A drone of 7 kg stands on two skids, each joined to the frame by a single leaning member: this part. Distances run up the leg from the skid's axis.
- The leg leans 23.5° from upright.
- Skid tee: round seat of 20.2 mm, from a floor at 9 mm to its mouth at 38 mm. An M3 bolt crosses it at 23 mm, square to the skid.
- Frame bracket: round clamping seat of 20.1 mm, from its mouth at 251 mm to a shoulder at 299 mm. An M3 bolt crosses it at 289 mm, parallel to the skid.
- The two bolts keep the skid pointing fore and aft.
- Hard landing: 900 N straight up at the skid.
- Weight counts, and crews replace bent ones.
- 300 a year.

The lean turns 900 N into 359 N across the leg. At the bracket's mouth, 251 mm up, that bends it with 90 N m.

The seats fix the outside at 20 mm. A 1 mm wall has a section modulus of 270 mm³, so bending gives 334 MPa and the direct load 14 MPa more. 7075-T6 yields near 500 MPa and holds; 6061 at this wall would bend. A 1.5 mm wall in 6061 would just do, but weighs about 40% more.

So it is drawn 7075 tube, sawn to 290 mm, which fills the leg from the tee's floor to the bracket's shoulder. A bent one is replaced by another drilled length.

Two 3.1 mm cross holes, 14 mm and 280 mm from the lower end, lie at right angles. One jig drills both, as they set the skid's direction. Both sit inside the seats, away from the section that bends most. The tube is anodised.

The model, in CadQuery:

```python
"""Leg strut. Its lower end lies on z = 0, 9 mm up the leg from the skid's axis; the skid runs along y.

STRUT_TOP and LEG_BOLT_Z count from the frame's underside, 313 mm up the leg from the skid's axis.
"""

import cadquery as cq

CLOCK_HOLE = 3.1
STRUT_D, STRUT_WALL, STRUT_L, STRUT_TOP = 20, 1, 290, -14
LEG_BOLT_Z = -24
TEE_FLOOR = 9
TEE_BOLT_Z = 23

STRUT_HOLES = [("YZ", TEE_BOLT_Z - TEE_FLOOR), ("XZ", STRUT_L + LEG_BOLT_Z - STRUT_TOP)]

strut = (
    cq.Workplane("XY")
    .circle(STRUT_D / 2)
    .circle(STRUT_D / 2 - STRUT_WALL)
    .extrude(STRUT_L)
)
for plane, z in STRUT_HOLES:
    strut = strut.cut(
        cq.Workplane(plane, origin=(0, 0, z)).circle(CLOCK_HOLE / 2).extrude(STRUT_D, both=True)
    )

result = strut
```
